A plastic end stop sits on a zinc-plated steel top-hat rail and must not creep along it. Design the metal part that anchors it.

Take the rail's centre and the top of its lips as datum, z up. The trough is 25 mm wide inside and 6.5 mm deep, with 1 mm walls. The stop offers a flat bed 0.8 mm deep, 24.6 mm wide, from z = 0 to 16.1, with two pegs for 1.4 mm holes at y = ±9.7, z = 13.9. A row of terminals lies over the bed, so the part may not stand out of it.

The stop is pushed straight down and must anchor itself in that stroke, with some 50 N on each trough wall. The trough's width varies a little. Dry indoor cabinet. Two per product, 40,000 a year.

The part has to spring outward in its own plane and dig into steel, so it is a flat arch of 0.8 mm stainless spring steel 301 with two legs.

The points stand 25.9 mm apart, 0.45 mm a side wider than the trough, and bite about 2.6 mm below the lips. Below them the feet narrow to 24.2 mm, so the claw finds its way into the trough.

The legs taper from 3.5 mm at the root to about 1.6 mm at the points, which spreads the bending. I estimate 57 N a point. Over 15 mm that gives 57 × 15 / (0.8 × 3.5² / 6) = 520 MPa at the root, well within hard spring strip. The force will vary with the trough's width, so it needs a trial on rails at both limits.

One press stroke pierces the holes and blanks the outline. The points are left sharp, since they must bite.

The part in OpenSCAD (millimetres):

```openscad
// Stop claw.

$fn = 96;

RAIL_T = 1;
TROUGH_W = 27;
CLAW_T = 0.8;
CLAW_BITE = 0.45;
CLAW_PEG_D = 1.4;
CLAW_PEGS = [[-9.7, 13.9], [9.7, 13.9]];
CLAW_R = 2;

eps = 0.01;

// A symmetric outline from its right half.
function both_ways(points) = concat(
    points,
    [for (i = [len(points) - 1 : -1 : 0]) [-points[i][0], points[i][1]]]
);

// The outside of the claw, with its top corners rounded.
module claw_outline() {
    point = TROUGH_W / 2 - RAIL_T + CLAW_BITE;
    polygon(both_ways(concat(
        [[12.1, -5.3], [point, -2.8], [point, -2.5], [11.9, -2.1]],
        [for (i = [0 : 24])
            [11.9 - CLAW_R + CLAW_R * cos(i * 90 / 24),
             16 - CLAW_R + CLAW_R * sin(i * 90 / 24)]]
    )));
}

// The gap between the legs, running on along their slope past the feet.
module leg_gap() {
    run = 8;
    slope = (10.6 - 8.4) / (12.3 + 5.3);
    offset(r = CLAW_R) offset(delta = -CLAW_R)
        polygon(both_ways([[8.4, 12.3], [10.6 + run * slope, -5.3 - run]]));
}

// Two sprung legs whose points bite the inside of the rail's trough.
module claw_view() {
    difference() {
        claw_outline();
        leg_gap();
        for (p = CLAW_PEGS)
            translate(p) circle(d = CLAW_PEG_D);
    }
}

rotate([90, 0, 90])
    translate([0, 0, -CLAW_T])
        linear_extrude(height = CLAW_T)
            claw_view();
```
